House vacuum at 200 mbar absolute has to reach a 1.5 mm hole at the centre of a hot plate running at 450 °C, from a PTFE hose that should stay under 100 °C. The part joins an M6 thread 10.5 mm deep in the plate's underside to a hose fitting with an M6 thread 9 mm deep, and seals at each on a washer 10 mm across, 6.2 mm in the bore and 1 mm thick. Fixed to the plate, it is lowered through an 8.7 mm hole in a pan 35 mm below the plate and an 11 mm hole in a lift platform, whose underside travels down to 86 mm below the plate; the fitting is 13.9 mm across, so it goes on afterwards from beneath. Yearly need: 200.

The stem has to carry vacuum but little heat, so it is stainless 316, turned from thick-walled tube. The tube's 2.4 mm bore is wider than the plate's 1.5 mm hole and saves drilling the full 113 mm.

With 96 mm between shoulders, the fitting starts 98 mm below the plate, 12 mm clear of the platform at its lowest. Between 450 and 100 °C, where 316 averages 19 W/m K, the stem conducts 19 × 45e-6 / 0.096 × 350 = 3.1 W; the hose temperature is still to be tested.

The outside is a plain 7.94 mm, which passes the pan with 0.4 mm a side and the platform with 1.5 mm. A spanner collar near the lower end would not pass the pan, so two flats 7 mm apart are milled there instead. Each M6 end is 8.5 mm long, 7.5 mm of it beyond the washer. A 2 mm relief behind the thread lets the shoulder seat squarely, and leaves 1.1 mm of wall there.

The part in OpenSCAD (millimetres):

```openscad
// Vacuum stem. Thick-walled tube with spanner flats, M6 at both ends, its length meant to keep the hose under 100 C.
// The origin is at mid-length, 49 mm below the plate's underside, with z up towards the plate.

$fn = 96;

M6_RELIEF = [4.6, 2];
STEM_D = 7.938;
STEM_BORE = 2.4;
STEM_L = 96;
STEM_THREAD = 8.5;
STEM_FLATS = [7, 8];
eps = 0.01;

module behind(depth) {
    translate([0, 0, -depth]) rotate([180, 0, 0]) children();
}

// A threaded end with its relief, standing on its shoulder.
module m6_end(length) {
    r = 3;
    c = 0.6;
    rotate_extrude()
        polygon([
            [0, -eps],
            [M6_RELIEF[0] / 2, -eps],
            [M6_RELIEF[0] / 2, M6_RELIEF[1]],
            [r, M6_RELIEF[1]],
            [r, length - c],
            [r - c, length],
            [0, length]
        ]);
}

difference() {
    union() {
        cylinder(d = STEM_D, h = STEM_L, center = true);
        translate([0, 0, STEM_L / 2]) m6_end(STEM_THREAD);
        behind(STEM_L / 2) m6_end(STEM_THREAD);
    }
    for (side = [-1, 1])
        translate([side * (STEM_FLATS[0] + STEM_D) / 2, 0, STEM_FLATS[1] - STEM_L / 2])
            cube([STEM_D, STEM_D, STEM_FLATS[1]], center = true);
    cylinder(d = STEM_BORE, h = STEM_L + 2 * STEM_THREAD + 2 * eps, center = true);
}
```
